This pin joins two steel links in the padded arm of a traction chair, 480 a year. Heights are from its middle, and the joint is symmetrical.

The outer link's flanges lie from 49 to 53 mm, with holes reamed to 8 mm. The inner link turns on the pin in bushes of 8 mm bore, which bear from 42.5 to 48 mm. The links swing 35° by hand.

The patient's weight tries to tilt one link against the other with 90 N m. The arm's cover is about 74 mm from the middle, and foam fills whatever room you leave. Flange heights can vary by half a millimetre or so. Once the foam is off, a fitter must be able to draw the pin out without damaging anything.

The tilting moment reaches the pin as 90 / 0.102 = 880 N at each outer flange. The bush's middle is 5.75 mm further in, so the pin bends with 5.1 N m. At 7.94 mm diameter that is about 103 MPa, which drawn stainless 304 bar carries.

The bar is turned to length with a groove near each end for an E-clip. One clip goes on first and serves as the head, and the other locks the pin once it is through. Either can be pulled off again.

The grooves are 6 mm in diameter, and each starts 53.75 mm from the middle. That puts the thinned section outside the loaded flange, and leaves 0.75 mm between clip and flange for the scatter in bending. Another 2.5 mm beyond each groove's near shoulder gives a total of 112.5 mm, well inside the cover. The ends are chamfered to start the pin through the bushes.

CAD program (build123d, mm):

```python
"""Second hinge pin."""

from build123d import *

CURL = (33, 31, 26, 4, 3)
CENTRE_HEIGHT, LINK_STEP = 118, 12  # each block nests in the one before, with 2 to spare for the brake's scatter
LINK_HEIGHTS = [CENTRE_HEIGHT - k * LINK_STEP for k in range(len(CURL) + 1)]
HINGE_PIN_D, HINGE_PIN_END, CLIP_GROOVE, CLIP_T, CLIP_PLAY = 7.94, 2.5, 6, 0.7, 0.75
PITCH = {3: 0.5, 4: 0.7, 5: 0.8, 6: 1, 8: 1.25, 10: 1.5}
LOW = (Align.CENTER, Align.CENTER, Align.MIN)


def cut_bores(bores):
    for hole in bores:
        with Locations(Plane(hole.at, z_dir=hole.along)):
            Cylinder(hole.d / 2, hole.thread or hole.depth, align=LOW, mode=Mode.SUBTRACT)
            if hole.thread:
                Cylinder((hole.d - PITCH[hole.d]) / 2, hole.depth, align=LOW, mode=Mode.SUBTRACT)
            if hole.sink:
                Cone(hole.sink / 2, hole.d / 2, (hole.sink - hole.d) / 2, align=LOW, mode=Mode.SUBTRACT)


def turned(profile, bores=()):
    """A piece revolved about z from its (radius, height) corners."""
    with BuildPart() as piece:
        with BuildSketch(Plane.XZ):
            Polygon(*profile, align=None)
        revolve(axis=Axis.Z)
        cut_bores(bores)
    return piece.part


def clip_height(k):
    return LINK_HEIGHTS[k - 1] / 2 + CLIP_PLAY


def clip_pin(d, groove, clip, shoulder, beyond):
    """Its upper clip is put on first, and is then its head."""
    r, g, end = d / 2, groove / 2, shoulder + beyond
    half = [(r, shoulder), (g, shoulder), (g, shoulder + clip + 0.05), (r, shoulder + clip + 0.05), (r, end - 0.5), (r - 0.5, end), (0, end)]
    return turned([*[(x, -z) for x, z in reversed(half)], *half])


def hinge_pin_sizes(k):
    return HINGE_PIN_D, CLIP_GROOVE, CLIP_T, clip_height(k), HINGE_PIN_END


k = 2

result = clip_pin(*hinge_pin_sizes(k))
```
